Four motor arms of a low-cost quadcopter kit meet under its main deck, and this piece holds their roots up against that deck. Measured from the centre where the arms meet, eight M3 screws with 5.7 mm heads enter from below at (±15.25, ±15.25) and (±9.8, ±21.2), their positions already fixed by close holes in the arms; M3 board screws pass at (±10, ±10), and 5.7 mm screw heads at (±24, ±15) must stay reachable with a key from below. At full thrust the roots may press on its middle with about 160 N in all, while the eight screws hold it; the yearly need is 3,000.

A flat plate is enough, so it is routed from 2 mm carbon-epoxy laminate, a 3K twill with at least 600 MPa in bending.

The outline is an X, 40 × 48.8 mm, that follows the four roots. Its sides stop 1.15 mm short of the neighbouring screw heads, which leaves them open to a key. The outer screws sit 3.2 mm from the edge, more than the 2.85 mm head radius, so every head bears fully.

All holes are 3.2 mm. The arms already locate the screws, and tight holes here would fight them. The eight arm-screw holes have a 0.3 mm chamfer on the face that takes the heads.

Strength decides the sheet. Half the load, 80 N, acts about 18 mm from the 22 mm wide waist: 80 × 18 / (22 × 2² / 6) ≈ 100 MPa, a sixth of what the carbon sheet bears. Phenolic laminate is cheaper, but at about 130 MPa it would leave next to nothing for a hard landing. The sum leaves out crashes, so this still needs a load test.

The model, in CadQuery:

```python
"""Clamp plate. An X under the arm roots: with the main deck it takes their bending moment.

Drawn upside down: the chamfered face, on top here, faces down in the frame and takes the screws.
"""

import cadquery as cq

CLAMP_T = 2
STACK, SMALL_STACK = 30.5, 20  # the standard flight-controller squares
INNER_NUT, OUTER_NUT = (STACK / 2, STACK / 2), (9.8, 21.2)
CORNERS = [(1, 1), (-1, 1), (-1, -1), (1, -1)]
INNER_NUTS = [(sx * INNER_NUT[0], sy * INNER_NUT[1]) for sx, sy in CORNERS]
OUTER_NUTS = [(sx * OUTER_NUT[0], sy * OUTER_NUT[1]) for sx, sy in CORNERS]
DECK_HOLE, LEAD_IN = 3.2, 0.3
CLAMP_X = 20  # clear of the standoff screws
CLAMP_Y = 24.4
CLAMP_LOBE = [(2, 17, 1.5), (7.4, CLAMP_Y, 3)]
CLAMP_END = [(12.5, CLAMP_Y, 3), (CLAMP_X, 16.5, 3), (CLAMP_X, 12, 3), (10, 0, 3)]


def mirrored(half):
    """The corners of an outline that is symmetric about x, from those on its +y side."""
    return half + [(x, -y, r) for x, y, r in reversed(half) if y]


quarter = CLAMP_LOBE + CLAMP_END
corners = mirrored([*reversed(quarter), *[(-x, y, r) for x, y, r in quarter]])
plate = cq.Workplane("XY").polyline([c[:2] for c in corners]).close().extrude(CLAMP_T)
for x, y, radius in corners:
    plate = plate.edges(cq.selectors.NearestToPointSelector((x, y, CLAMP_T / 2))).fillet(radius)

plate = (
    plate.faces(">Z").workplane(origin=(0, 0, CLAMP_T))
    .rarray(SMALL_STACK, SMALL_STACK, 2, 2)
    .hole(DECK_HOLE)
    .faces(">Z").workplane(origin=(0, 0, CLAMP_T))
    .pushPoints(INNER_NUTS + OUTER_NUTS)  # wider than the arms' holes, to pass eight fixed screws
    .cskHole(DECK_HOLE, DECK_HOLE + 2 * LEAD_IN, 90)
)

result = plate
```
